- Needed: 400 a year, to hold a wire spool beside the turning waist of a welding robot.
- Datum: the middle one of three M8 threads in a row, 25 mm apart, on an upright pad 22 mm high, from 9 below the threads to 13 above; x forward, z up.
- Spool holder: one M12 screw at x −27, z 293. Its hood has a radius of 158.
- Bracket for the wire's outlet: two M6 screws at x −189, z 335 and 355, screwed in from the outer side.
- Spool and holder weigh 16 kg, centred about 75 mm out from the pad.
- The waist turns at 169°/s, with the spool 265 mm from its axis.
- The spool must not lean visibly.

Everything mounts on one upright plane, so a flat laser-cut plate is enough: a post about 80 mm wide from the pad to the spool's axis, and an arm that runs back to the wire outlet, beyond the hood. The M6 holes are tapped in the plate, so no nuts are needed behind it.

The spool's weight bends the post sideways with 157 N × 73 mm = 11.5 N m. Turning at 169°/s adds 37 N outward, or 10 N m just above the pad. On 81 × 8 mm that makes 25 MPa.

Stiffness decides the thickness. At 8 mm the post leans 0.6 mm at the spool under the weight; at 5 mm it would lean about 2.4. S235 serves, since a stronger steel would be no stiffer.

CAD program (build123d, mm):

```python
"""Spool bracket, flat in XY: x is forward from the waist's axis, y is up from the robot's underside, and the pad's middle thread is at (-28, 162). The face on z = 0 is the outer one."""

import math
from typing import NamedTuple
from build123d import *

CLEAR = {3: 3.4, 4: 4.5, 5: 5.5, 6: 6.6, 8: 9, 10: 11, 12: 13.5, 16: 18}


def polar(r, angle, about=(0, 0)):
    return (about[0] + r * math.cos(math.radians(angle)), about[1] + r * math.sin(math.radians(angle)))


def left(y, x=0, z=0):
    """Looks toward +y; its own axes are x and -z."""
    return Plane((x, y, z), (1, 0, 0), (0, 1, 0))


def outline(points):
    """A face in XY through (x, y) or (x, y, corner radius)."""
    area = sum(a[0] * b[1] - b[0] * a[1] for a, b in zip(points, points[1:] + points[:1]))
    points, edges, corners = points if area > 0 else points[::-1], [], []
    for k, p in enumerate(points):
        at = Vector(*p[:2])
        if len(p) < 3 or not p[2]:
            corners.append([at])
            continue
        a, b = ((Vector(*q[:2]) - at).normalized() for q in (points[k - 1], points[(k + 1) % len(points)]))
        half = math.radians(a.get_angle(b)) / 2
        corners.append([at + a * (p[2] / math.tan(half)), at + (a + b).normalized() * (p[2] / math.sin(half) - p[2]), at + b * (p[2] / math.tan(half))])
    for corner, following in zip(corners, corners[1:] + corners[:1]):
        if len(corner) == 3:
            edges.append(Edge.make_three_point_arc(*corner))
        if (corner[-1] - following[0]).length > 1e-6:
            edges.append(Edge.make_line(corner[-1], following[0]))
    return Face(Wire(edges))


def box_outline(x0, x1, y0, y1, r=0):
    return [(x0, y0, r), (x1, y0, r), (x1, y1, r), (x0, y1, r)]


J1_MODULE, J1_PINION, J1_WHEEL = 1.5, 35, 109
J1_MOTOR = polar(J1_MODULE * (J1_PINION + J1_WHEEL) / 2, 105)
J1_WHEEL_Z = 125
J1_WHEEL_W = 14
SPOOL_PAD = left(182, J1_MOTOR[0], 162)
SPOOL_SCREWS = [(-25, 0), (0, 0), (25, 0)]
ELBOW_REAR = 38
J4_CAP_SEAT = 92
CAP_X = 105
J6_MODULE = 1
J6_WHEEL = 66
J6_SHIFT = 0.3
J6_GEAR_X = 62
J6_SPLIT_X = 69
J6_BEARING_X = 78
SMALL_SEAT = 16
REAR_SEAL = (50, 58, 4)


def tip_r(module, teeth, shift=0.0):
    return module * (teeth / 2 + 1 + shift)


r, z = tip_r(J1_MODULE, J1_WHEEL), J1_WHEEL_Z + J1_WHEEL_W
x, r, J4_BUSH_SEAT = ELBOW_REAR, J4_CAP_SEAT / 2 - 0.02, 58
NEEDLE_BEARING_OD = 13  # outside diameter, once pressed in
r, x, bore = SMALL_SEAT / 2 - 0.01, J6_GEAR_X - 1, NEEDLE_BEARING_OD / 2 - 0.01
r, x, journal, J6_HALF_W = tip_r(J6_MODULE, J6_WHEEL, -J6_SHIFT), J6_SPLIT_X, REAR_SEAL[0] / 2, 6
r, x, TOOL_PILOT = 34.98, J6_BEARING_X + 13, 70
x = CAP_X + 1


class Panel(NamedTuple):
    """One flat of a sheet piece. A fold is (start, end, angle, panel): it lies to the left of that edge, with its x along it."""
    points: list
    holes: list = []  # (x, y, diameter), or (x, y, width, length along x, angle) for a slot, with a corner radius after them for a window
    tapped: list = []  # (x, y, thread)
    folds: list = []


class Sheet(NamedTuple):
    thickness: float
    panel: Panel
    radius: float = 0


def fold_place(start, end):
    return Pos(*start) * Rot(0, 0, math.degrees(math.atan2(end[1] - start[1], end[0] - start[0])))


def panels(sheet, panel=None, at=Location()):
    """Each flat with its place in the folded piece."""
    panel = panel or sheet.panel
    yield panel, at
    for start, end, angle, child in panel.folds:
        axis = sheet.thickness + sheet.radius if angle > 0 else -sheet.radius
        yield from panels(sheet, child, at * fold_place(start, end) * Pos(0, 0, axis) * Rot(angle, 0, 0) * Pos(0, 0, -axis))


def sheet_piece(sheet):
    solids = []
    for panel, at in panels(sheet):
        with BuildSketch() as flat:
            add(outline(panel.points))
            for x, y, d, *slot in panel.holes + panel.tapped:
                with Locations((x, y)):
                    if slot[2:]:
                        RectangleRounded(slot[0], d, slot[2], slot[1], mode=Mode.SUBTRACT)
                    elif slot:
                        SlotOverall(slot[0], d, slot[1], mode=Mode.SUBTRACT)
                    else:
                        Circle(d / 2, mode=Mode.SUBTRACT)
        solids.append(at * Solid.extrude(flat.sketch.face(), (0, 0, sheet.thickness)))
        for start, end, angle, _ in panel.folds:
            edge = Plane.XZ * outline(box_outline(0, math.dist(start, end), 0, sheet.thickness))
            axis = Axis((0, 0, sheet.thickness + sheet.radius), (1, 0, 0)) if angle > 0 else Axis((0, 0, -sheet.radius), (-1, 0, 0))
            solids.append(at * fold_place(start, end) * Solid.revolve(edge, abs(angle), axis))
    with BuildPart() as piece:
        add(solids)
    return piece.part


SPOOL_AT = (-55, 455)  # x, z on the turret
WIRE_FOOT = (-217, 487)
WIRE_SCREWS = [(0, 10), (0, 30)]
x, z = SPOOL_PAD.origin.X, SPOOL_PAD.origin.Z
SPOOL_BRACKET = Sheet(8, Panel([(x - 40, z - 12, 4), (x + 40, z - 12, 4), (SPOOL_AT[0] + 45, SPOOL_AT[1] + 32, 30), (-221, 553, 2), (-271, 483, 2), (SPOOL_AT[0] - 38, SPOOL_AT[1] - 32, 20)],
                               [(x + u, z, CLEAR[8]) for u, _ in SPOOL_SCREWS] + [(*SPOOL_AT, CLEAR[12])], [(WIRE_FOOT[0] + u, WIRE_FOOT[1] + v, 6) for u, v in WIRE_SCREWS]))

result = sheet_piece(SPOOL_BRACKET)
```
